A tractor's lower hitch links are each held against sideways sway by a telescopic rod, and each link needs an anchor for that rod's end. The rod ends in a fork with a 26.6 mm slot, 50 mm deep from its 24 mm pin. The pin stands upright, 32.3 mm outside the flat face of the link, which is an S355 bar 25.4 mm thick and 76 mm high. A 1,000 kg implement swinging at 0.3 g can load one rod with 20 kN, nearly along the link. Along the link, a neighbouring joint leaves 50 mm beside the pin. The anchor lives in soil and wet crop; 200 a year.

A 25.4 mm plate fills the fork's slot with 0.6 mm of play each side, and is laser-cut from S355 like the link it is welded to. The 24 mm pin then bears with 20,000 / (24 × 25.4) = 33 MPa.

The rod pulls along the link, 32.3 mm off its face, so the foot is bent with about 650 N m. It is therefore the widest part: 80 mm long, with 24 MPa of bending over its full section. From there the sides taper to a top 40 mm wide, rounded 18 mm, which leaves 14 mm of metal beyond the hole.

The hole is reamed, because a loose pin would hammer each time the implement swings. The lug is powder-coated after welding, with the hole plugged: a coat of 0.08 mm would narrow it by 0.16 mm and keep the pin out.

The part in build123d (millimetres):

```python
"""Stabiliser lug."""

from build123d import *

def both_sides(half):
    """Corners for u > 0, followed by their mirror images."""
    return [*half, *[(-u, *rest) for u, *rest in reversed(half)]]


LINK_T = 25.4
STABILISER_LUG = (228, 45)
HITCH_PIN_D = 24


def outline(corners, plane=Plane.XY):
    """A sketch through corners (u, v). A third size rounds that corner, or chamfers it if negative."""
    if sum(a[0] * b[1] - a[1] * b[0] for a, b in zip(corners, [*corners[1:], corners[0]])) < 0:
        corners = corners[::-1]
    with BuildSketch(plane) as sketch:
        Polygon(*[tuple(c[:2]) for c in corners], align=None)
        for u, v, size in (c for c in corners if len(c) > 2):
            corner = sketch.vertices().sort_by_distance((u, v, 0))[0]
            fillet(corner, size) if size > 0 else chamfer(corner, -size)
    return sketch.sketch


with BuildPart() as lug:
    extrude(outline(both_sides([(40, LINK_T / 2 - STABILISER_LUG[1]), (20, 26, 18)])), LINK_T / 2, both=True)
    Hole(HITCH_PIN_D / 2)

result = lug.part
```
